One pump feeds six spray nozzles on a drone, and this block splits the flow. It hangs under the hub's flat floor. Datum: its centre at the floor, arm 1 at 0°.

Two M4 screws come down through the floor, 13 mm from the centre at 90 and 270°, and reach up to 8 mm into the block. Six hoses leave level at 0, 60, 120° and so on, from push-in fittings with an M5 thread 4.5 mm long. Each fitting seals with a ring under its hexagon, 10 mm across flats, so it needs a flat face. The supply comes from straight below, through an elbow with a G1/8 thread 5.5 mm long.

Pressure is up to 3.5 bar and flow 3.5 L/min, of pesticide and rinse water. The nearest battery is about 92 mm below the floor, and the elbow and its hose need 30 mm of that. 150 a year.

Six fittings at 60° want six flat faces, and hexagon bar has them already. I saw 16 mm lengths of acetal bar, 40 mm across flats, and drill and tap them in a jig. Acetal stands the liquid and takes the threads directly. Each face is 23 mm wide and 16 mm high, ample for a 10 mm hexagon and its sealing ring.

The G1/8 inlet enters from below, 7 mm deep, with an 8.8 mm bore that stops 5 mm short of the top. Each face has an M5 thread 7 mm deep, and a 3 mm hole runs on from it into that bore. At 0.58 L/min per hose the water moves at about 1.4 m/s there, so little pressure is lost.

The two M4 threads are 9 mm deep and lie toward corners of the hexagon, midway between ports. That leaves 2.4 mm of wall between a screw hole and the nearest port's drilling.

CAD program (CadQuery, mm):

```python
"""Manifold. The origin is its centre at the floor, with z up; x points to the brief's 90°, so arm 1 lies along -y."""

import math
import cadquery as cq

ARM_COUNT = 6
PITCH = {3: 0.5, 4: 0.7, 5: 0.8}
MANIFOLD_AF, MANIFOLD_H, MANIFOLD_SCREW_R, GALLERY_D, PORT_THREAD = 40, 16, 13, 3, 7
G18_D = 9.73
G18_CORE = 8.8


def polar(r, angle):
    return r * math.cos(math.radians(angle)), r * math.sin(math.radians(angle))


def facing(point, way):
    """The place of a screw or hole at point, whose head looks along way."""
    return cq.Workplane(cq.Plane(origin=point, normal=way))


def drill_depth(d, thread):
    return thread + 3 * PITCH[d]


def tapped(places, d, thread):
    """A blind thread at each of the current places."""
    return places.cboreHole(d - PITCH[d], d, thread, drill_depth(d, thread))


ARM_ANGLES = [k * 360 / ARM_COUNT for k in range(ARM_COUNT)]
MANIFOLD_PORTS = [facing((*polar(MANIFOLD_AF / 2, a + 90), -MANIFOLD_H / 2), (*polar(1, a + 90), 0)) for a in ARM_ANGLES]

manifold = (
    cq.Workplane("XY")
    .polygon(ARM_COUNT, MANIFOLD_AF / math.cos(math.pi / ARM_COUNT))
    .extrude(-MANIFOLD_H)
)
for port in MANIFOLD_PORTS:
    manifold = tapped(manifold.copyWorkplane(port), 5, PORT_THREAD)
    manifold = manifold.copyWorkplane(port).hole(GALLERY_D, MANIFOLD_AF / 2 - 3.5)
manifold = (
    manifold.copyWorkplane(facing((0, 0, -MANIFOLD_H), (0, 0, -1)))  # inlet, G1/8
    .cboreHole(G18_CORE, G18_D, PORT_THREAD, MANIFOLD_H - 5)
)
manifold = tapped(
    manifold.copyWorkplane(cq.Workplane("XY")).pushPoints([(-MANIFOLD_SCREW_R, 0), (MANIFOLD_SCREW_R, 0)]), 4, 9
)

result = manifold
```
